On top of a robot's tower a lidar hangs upside down from a small plate. Four of these posts hold that plate up, and the lidar looks out between them.

- Lower neighbour: an 8 mm plate with 4.5 mm holes, 43 x 92 mm apart.
- Upper neighbour: a 5 mm plate, 98 mm above the lower one, with countersunk holes for M4 in the same pattern.
- The lidar's housing is 65 mm square, centred among the posts. Its window sees all round, so each post should hide less than 12°.
- A knock of 100 N sideways on the upper plate must not bend the posts.
- 200 a year.

Each post stands in the lidar's view, so it should be as thin as the knock allows. Its axis is √(21.5² + 46²) = 51 mm from the lidar's; at 8 mm across it hides 9°.

With both ends held, 25 N a post gives 25 × 98 / 2 = 1.2 N m at each end. Round the M4 thread that is about 26 MPa, little for 6061-T6.

The post is bright round bar, faced to 98 mm on the lathe and tapped M4 at both ends, 10 mm deep. Screws come from below and from above, so it needs no flange or flats, and either end can go up. Square faces matter most: they set the plate level and carry the bending.

The part in build123d (millimetres):

```python
"""Guard post."""

from build123d import *

TOP_Z, TOP_T = 1470, 8
GUARD_Z = 1576
Z = Vector(0, 0, 1)
PITCH = {2.5: 0.45, 3: 0.5, 4: 0.7, 5: 0.8, 6: 1, 8: 1.25, 12: 1.75}
HOLES = []


def outline(points, plane=Plane.XZ):
    """A sketch through corners (u, v), or (u, v, radius) where they are round."""
    with BuildSketch(plane) as sketch:
        with BuildLine():
            Polyline(*[p[:2] for p in points], close=True)
        make_face()
        for u, v, *radius in points:
            if radius and radius[0]:
                fillet(sketch.vertices().sort_by_distance((u, v, 0))[0], radius[0])
    return sketch.sketch


def ring(bore, d, z0, z1):
    """The section of a plain ring, to be revolved."""
    return outline([(bore / 2, z0), (d / 2, z0), (d / 2, z1), (bore / 2, z1)])


def on(way, level, points):
    """Places on a face that looks along way, at that level; points give the two other coordinates, in the order x, y, z."""
    k = [abs(v) for v in way].index(1)
    return [Location(Plane((*p[:k], level, *p[k:]), z_dir=way)) for p in points]


def bore(places, profile):
    """Takes out a round hole of that (diameter, depth) profile under each place."""
    points = [(0, 0, -profile[0][1]), *[(d / 2, 0, -z) for d, z in profile if d], (0, 0, -profile[-1][1])]
    cutter = Solid.revolve(Face(Wire.make_polygon(points)), 360, Axis.Z)
    add([place * cutter for place in places], mode=Mode.SUBTRACT)
    HOLES.extend((place, profile) for place in places)


def tap(places, d, depth):
    """A blind tapped hole, drilled on past its thread."""
    core, floor = d - PITCH[d], depth + 2 * PITCH[d]
    bore(places, [(d, 0), (d, depth), (core, depth), (core, floor), (0, floor + 0.3 * core)])


length = GUARD_Z - TOP_Z - TOP_T
with BuildPart() as post:
    revolve(ring(0, 8, 0, length), Axis.Z)
    tap(on(-Z, 0, [(0, 0)]) + on(Z, length, [(0, 0)]), 4, 10)

result = post.part
```
